80 of these are needed a year, to back the formed bumper shell of an indoor robot and tie it to its slide. Positions are from the centre line and the floor. The shell's flat inner face spans 181 mm to each side and reaches up to 191 mm; its M5 screws come from outside at 158 mm to each side, 71 and 182 mm high. Two guide rods of 12 mm, tapped M5 in the end, meet the back square at 90 mm to each side, 156 mm high, each with a 20 mm spring round it that pushes up to 34 N. Switch plungers touch the back at 54 mm, 150 mm high. At the end of the stroke rubber buffers land on it between 110 and 150 mm to each side, 128 to 138 mm high. Swivelling caster wheels cross the end of its travel below 55 mm.

Everything meets this piece on two parallel faces, so a flat laser-cut plate does the job. At 5 mm, mild steel holds six turns of M5 thread for the shell's screws and needs no nuts behind it; zinc keeps off rust.

The rods are fixed by countersunk M5 screws from the front. Their heads sink into the plate, so the shell lies flat against it.

The outline is 340 mm wide and ends at 190 mm, just under the shell's upper bend. The middle runs down only to 126 mm, enough to back the springs, the plungers and the buffers' inner ends. Toward each side the lower edge slopes down to a leg that reaches 62 mm. The legs carry the lower shell screws with 9 mm of metal below their centres, and end above the casters' swing.

The model, in CadQuery:

```python
"""Bumper carrier. Lies behind the bumper; y is the height above the floor."""

import cadquery as cq

BUMPER_SCREWS = [(x, z) for x in (-158, 158) for z in (71, 182)]
PLATE_Z = 130
ROD_X = 90
ROD_Z = 156
CARRIER = 5
CLEAR = {3: 3.4, 4: 4.5, 5: 5.5, 6: 6.6, 8: 9}  # clearance holes


def outline(corners, thickness):
    """A plate from its corners (x, y, radius)."""
    plate = cq.Workplane("XY").polyline([c[:2] for c in corners]).close().extrude(thickness)
    for x, y, radius in corners:
        plate = plate.edges(cq.selectors.NearestToPointSelector((x, y, thickness / 2))).fillet(radius)
    return plate


(left, low), (right, high) = BUMPER_SCREWS[0], BUMPER_SCREWS[-1]
side = [(right - 40, PLATE_Z - 4, 12), (right - 12, low - 9, 6), (right + 12, low - 9, 6), (right + 12, high + 8, 6)]

result = (
    outline(side + [(-x, *rest) for x, *rest in side[::-1]], CARRIER)
    .faces(">Z")
    .workplane(origin=(0, 0, CARRIER))
    .pushPoints(BUMPER_SCREWS)
    .hole(5)
    .pushPoints([(-ROD_X, ROD_Z), (ROD_X, ROD_Z)])
    .cskHole(CLEAR[5], 2 * 5.6, 90)
)
```
